A grapple jaw has two tines and, between them, four lever plates. A main cross tube joins all six. We need a second cross member, 195 mm further toward the tip, that keeps the plates from twisting against each other.

From the jaw's middle, the lever plates lie at ±81 to 93 and ±140 to 152 mm, the tines at ±201 to 216 mm. With the jaw blocked, each side passes 19.2 kNm. Taken wholly as a couple between the two members, that is 99 kN across the gap from lever plate to tine.

The lever plates end in a 52 mm radius about this member's axis and need some 15 mm of steel left round it. All six plates are wear steel and are welded to it. Yearly need: 150.

Tube is the natural choice, since it drops through six round holes and can be welded all round. The plates' 52 mm tails, less 15 mm of steel, allow about 74 mm outside, so I take a 73 × 10 mm seamless tube in S355.

Between lever plate and tine there are 49 mm free. With both ends held, 99 kN bends the tube with 99 × 49 / 2 = 2.4 kNm. On a section modulus of 27,600 mm³ that is 88 MPa, and the mean shear is 50 MPa on 1,979 mm². This assumes that the main tube takes no torsion, so the real load is lower.

It is sawn to 440 mm, which leaves 4 mm beyond each tine as a ledge for the outer fillet weld. It needs no other work.

The part in CadQuery (millimetres):

```python
"""Narrow tie tube."""

import cadquery as cq

INNER_T, INNER_Y, HUB_GAP = 8, 187, 55
CHEEK_Y = INNER_Y + INNER_T + HUB_GAP
HUB_Y = CHEEK_Y - HUB_GAP / 2
TINE_T = 15
SMALL_TUBE_D, SMALL_TUBE_WALL, TUBE_PROUD = 73, 10, 4
HUB_L = 46
HUB_LAND = 1.5
NARROW_TINE_Y = HUB_Y - HUB_L / 2 + HUB_LAND + TINE_T / 2


def cross_tube_length(tine_y):
    return 2 * (tine_y + TINE_T / 2 + TUBE_PROUD)


d = SMALL_TUBE_D
wall = SMALL_TUBE_WALL
length = cross_tube_length(NARROW_TINE_Y)

result = (
    cq.Workplane("XY")
    .circle(d / 2)
    .circle(d / 2 - wall)
    .extrude(length / 2, both=True)
)
```
